In a toy's hand control, a thumb pushes this piece 2.2 mm forward or back to drive, and a spring returns it to off. Measure from the middle of the window in the panel above it, at the panel's underside.

The panel is 1.5 mm thick with a window 4.7 mm wide and 8.4 mm long. Its guides stand 6.55 mm either side and hang 2.5 mm down. Two spring stops, 1.2 mm wide and 1.5 mm deep, lie 3.8 mm to one side and start 3.8 mm ahead and behind. The return spring between them is 2.6 mm across, and is pressed from 9.4 mm to 7.6 mm long. Two round screw wells, 6.4 mm across, hang 1.8 mm down from the panel: one is centred 7.3 mm to the spring's side and 9.9 mm ahead, the other as far to the other side and behind.

Below, a contact board lies 5.5 mm down. Two bronze wipers, 2 mm wide with a 1.1 mm hole, are to be carried 2.4 mm either side of the middle. They need 1.5 mm of height and push up with about 2 N in all. 50,000 a year.

The wipers' height leaves a body 3.9 mm thick. It is 12.8 mm wide, for 0.15 mm of play in each guide, and 9.8 mm long. The thumbpiece is 4 mm long in the 8.4 mm window, so the window's ends give the 2.2 mm stops. The body's corners are rounded by 1.5 mm. Rounded by 1 mm, they would pass the panel's screw wells by only 0.05 mm at these stops, and strike them by about 0.02 mm once the play in the guides is taken up. Rounding by 1.5 mm leaves 0.15 mm at worst.

One spring centres the slider both ways. It lies in a trough exactly its fitted length, and the panel's stops reach its ends through slots. Whichever way the slider moves, one trough end pushes and the opposite stop holds. At full travel one stop leaves its slot; re-entry needs testing. A second trough on the other side is there only as coring.

The wipers sit on 1 mm studs whose ends are spread by heat, which needs no screws. A cross rib at each end stops 0.15 mm above the board. It takes a heavy thumb, so the wipers are not crushed, and keeps them straight. ABS suits both moulding and staking.

The part in OpenSCAD (millimetres):

```openscad
/* Slider. The top of its body lies on Z = 0, 0.05 below the panel's underside; the thumbpiece stands above it. */

$fn = 96;
eps = 0.01;

DRAFT = 0.6;
WALL = 1.4;
RIB = 1.2;
STUD_HEAD = 2;  // a staked head, in diameters of its stud
LID_T = 1.5;
THUMBPIECE = [4.4, 4, 4.4];
SLIDER_W = 12.8;
SLIDER_L = 9.8;
SLIDER_T = 3.9;
SPRING_OUTER = 2.6;
SPRING_FITTED_LENGTH = 7.6;
SPRING_X = 3.8;
WIPER_X = 2.4;
WIPER_W = 2;
WIPER_T = 0.1;
WIPER_HOLE = 1.1;
WIPER_LEG = 3.6;
WIPER_ANGLE = 22;
WIPER_BEND = 0.5;
WIPER_DROP = WIPER_LEG * sin(WIPER_ANGLE) + (2 * WIPER_BEND + WIPER_T) * (1 - cos(WIPER_ANGLE)) + WIPER_T;

staked = true;

skid = WIPER_X - WIPER_W / 2 - 0.1;
end = SLIDER_L / 2 - 0.3;


module block(x0, x1, y0, y1, z0, z1) {
    translate([x0, y0, z0])
        cube([x1 - x0, y1 - y0, z1 - z0]);
}

// Hulls a copy of the child at each corner of a rectangle, r inside its sides.
module rounded(w, l, r) {
    hull()
        for (x = [-1, 1], y = [-1, 1])
            translate([x * (w / 2 - r), y * (l / 2 - r), 0])
                children();
}

module body() {
    r = 1.5;  // its corners pass the panel's screw wells
    rounded(SLIDER_W, SLIDER_L, r)
        translate([0, 0, -SLIDER_T])
            cylinder(h = SLIDER_T, r1 = r - SLIDER_T * tan(DRAFT), r2 = r);
}

module thumbpiece() {
    height = THUMBPIECE[2];
    r = 0.7;
    lean = 6;
    round = 0.3;  // around the top
    round_z = height - round;
    round_x = r - (round_z - LID_T) * tan(lean) - round / cos(lean);
    steps = 24;

    rounded(THUMBPIECE[0], THUMBPIECE[1], r)
        rotate_extrude()
            polygon(concat(
                [[0, -eps], [r, -eps], [r, LID_T]],
                [for (i = [0:steps])
                    let (a = lean + (90 - lean) * i / steps)
                    [round_x + round * cos(a), round_z + round * sin(a)]],
                [[0, height]]
            ));
}

// A stud down through a sheet with that bore; heat staking spreads its end, 1.5 diameters long, into a head.
module stud(bore, foot, thickness, staked) {
    d = bore - 0.1;
    top = foot - thickness;
    spread = staked ? STUD_HEAD : 1;
    head = 1.5 * d / pow(spread, 2);

    translate([0, 0, top - eps])
        cylinder(h = thickness + 2 * eps, d = d);
    translate([0, 0, top - head])
        cylinder(h = head, d = spread * d);
}

// The centring spring's trough in the slider, and the slots through which the panel's stops reach it; a like trough cores the other side.
module spring_window() {
    coil = SPRING_OUTER;
    window = SPRING_FITTED_LENGTH / 2;

    for (x = [-SPRING_X, SPRING_X])
        block(x - coil / 2 - 0.1, x + coil / 2 + 0.1, -window, window, -coil - 0.1, eps);
    block(SPRING_X - RIB / 2 - 0.15, SPRING_X + RIB / 2 + 0.15,
          -SLIDER_L / 2 - eps, SLIDER_L / 2 + eps, -1.6, eps);
}

module core() {
    d = 1.8;
    depth = SLIDER_T + THUMBPIECE[2] - WALL;

    translate([0, 0, -SLIDER_T])
        cylinder(h = depth, r1 = d / 2, r2 = d / 2 - depth * tan(DRAFT));
    translate([0, 0, -SLIDER_T - eps])
        cylinder(h = 2 * eps, d = d);
}

module slider() {
    difference() {
        union() {
            body();
            thumbpiece();
        }
        spring_window();
        core();
    }
    // a skid takes the thumb's weight, and keeps the wipers straight
    for (y = [-end, end - RIB])
        block(-skid, skid, y, y + RIB, 0.15 - SLIDER_T - WIPER_DROP, eps - SLIDER_T);
    for (side = [-1, 1])
        translate([side * WIPER_X, 0, 0])
            stud(WIPER_HOLE, -SLIDER_T, WIPER_T, staked);
}

slider();
```
